A classroom robot needs a housing that hangs its cell holder above a door in the floor and also backs up the screws of the caster beside it. Measured in mm from the door's centre on the floor's top face (x left, y rearward), the holder is 77 × 58 × 16, opens downward with its back at z = 18, takes screws at (±22.5, 0) and sends leads out rearward at x = ±30, z = 13. Screws come up through the floor at (±45.5, ±24), the caster's at x = 57 and 87, y = −26 and −2, and the door's, which is undone often, at (0, 38); the door's front tab is 20 wide and reaches 3 past the door's edge at y = −32, which hooks it 2.7 over the floor. Cells and holder weigh 170 g, the caster pushes up with as much as 15 N, wires pass 32 above the floor, and ten are made a year.

The job combines a box, a bracket and eleven screw points. Printed in PA12 powder, it is one piece without tooling.

The room inside is 81 × 62 × 18 mm, 2 mm clear of the holder on each side, with 2 mm walls. The holder hangs from the ceiling by two lugs that rise to 28 mm, under the wires at 32.

A 2 mm flange spreads the bay over the floor. It runs out as a tongue 34 mm wide to x = 92, so the caster's screws clamp the floor between caster and tongue instead of pulling on sheet alone.

Lugs are 9 mm across. Those for screws that stay put have 2.3 mm pilots, 9 mm deep, for tapping screws. The door's lug has a 4 mm hole for a threaded insert, because a tapped plastic hole would wear with every change of cells.

Notches let the door's tab and both leads through the wall. The ceiling has a 32 × 50 mm window.

The part in CadQuery (millimetres):

```python
"""Battery bay. Open below; it stands on the floor plate, and its tongue takes the caster's screws."""

import cadquery as cq

SIDES = (-1, 1)
UP = (True, True, False)
tapping_pilot, tapping_depth = 2.3, 9  # for 2.9 tapping screws
insert_d, insert_l = 4, 4  # M3 heat-set insert
corner_r = 5
lug_d, lug_h = 9, 12
caster_y = -110
caster_holes = (30, 24)
caster_plate = (40, 34)
bay_x, bay_y, bay_room, bay_h, bay_wall = -72, -96, (81, 62), 18, 2  # the cells lie well forward, against tipping back
bay_lugs = [(s * 45.5, t * 24) for s in SIDES for t in SIDES]
caster_screws = [(s * caster_holes[0] / 2, caster_y + t * caster_holes[1] / 2) for s in SIDES for t in SIDES]
door_size = (83, 64)
door_screw_y = 38
door_tab = (20, 3, 1.5)
bay_window = (32, 50)
holder_screws = [(s * 22.5, 0) for s in SIDES]
cell_count = 5
cell_pitch = 15
holder_lead_x = (cell_count - 1) * cell_pitch / 2

caster_lugs = [(x - bay_x, y - bay_y) for x, y in caster_screws]

floor = cq.Workplane("XY")
roof = cq.Workplane("XY", origin=(0, 0, bay_h))

shell = (
    floor.box(bay_room[0] + 2 * bay_wall, bay_room[1] + 2 * bay_wall, bay_h + bay_wall, centered=UP)
    .edges("|Z")
    .fillet(3)
)
flange = (
    floor.box(bay_room[0] + 5 * bay_wall, bay_room[1] + 5 * bay_wall, bay_wall, centered=UP)
    .edges("|Z")
    .fillet(3)
)
tongue = (
    cq.Workplane("XY", origin=(caster_plate[0] / 2, caster_y - bay_y, 0))
    .box(-bay_x, caster_plate[1], bay_wall, centered=(False, True, False))
    .edges("|Z")
    .fillet(5)
)
window = roof.box(*bay_window, bay_wall, centered=UP).edges("|Z").fillet(corner_r)

bay = (
    shell.union(flange)
    .union(tongue)
    .union(floor.pushPoints(bay_lugs + caster_lugs + [(0, door_screw_y)]).circle(lug_d / 2).extrude(lug_h))
    .union(roof.pushPoints(holder_screws).circle(lug_d / 2).extrude(lug_h - bay_wall))
    .cut(floor.box(*bay_room, bay_h, centered=UP))
    .cut(window)
    .cut(floor.pushPoints(bay_lugs + caster_lugs).circle(tapping_pilot / 2).extrude(tapping_depth))
    .cut(roof.pushPoints(holder_screws).circle(tapping_pilot / 2).extrude(tapping_depth))
    .cut(floor.center(0, door_screw_y).circle(insert_d / 2).extrude(insert_l + 2))
)

# Notches for the door's tab and the holder's leads
bay = bay.cut(floor.center(0, -door_size[1] / 2).rect(door_tab[0] + 2, 12).extrude(6)).cut(
    cq.Workplane("XY", origin=(0, 0, bay_h - 8))
    .pushPoints([(s * holder_lead_x, bay_room[1] / 2) for s in SIDES])
    .rect(8, 3 * bay_wall)
    .extrude(6)
)

result = bay
```
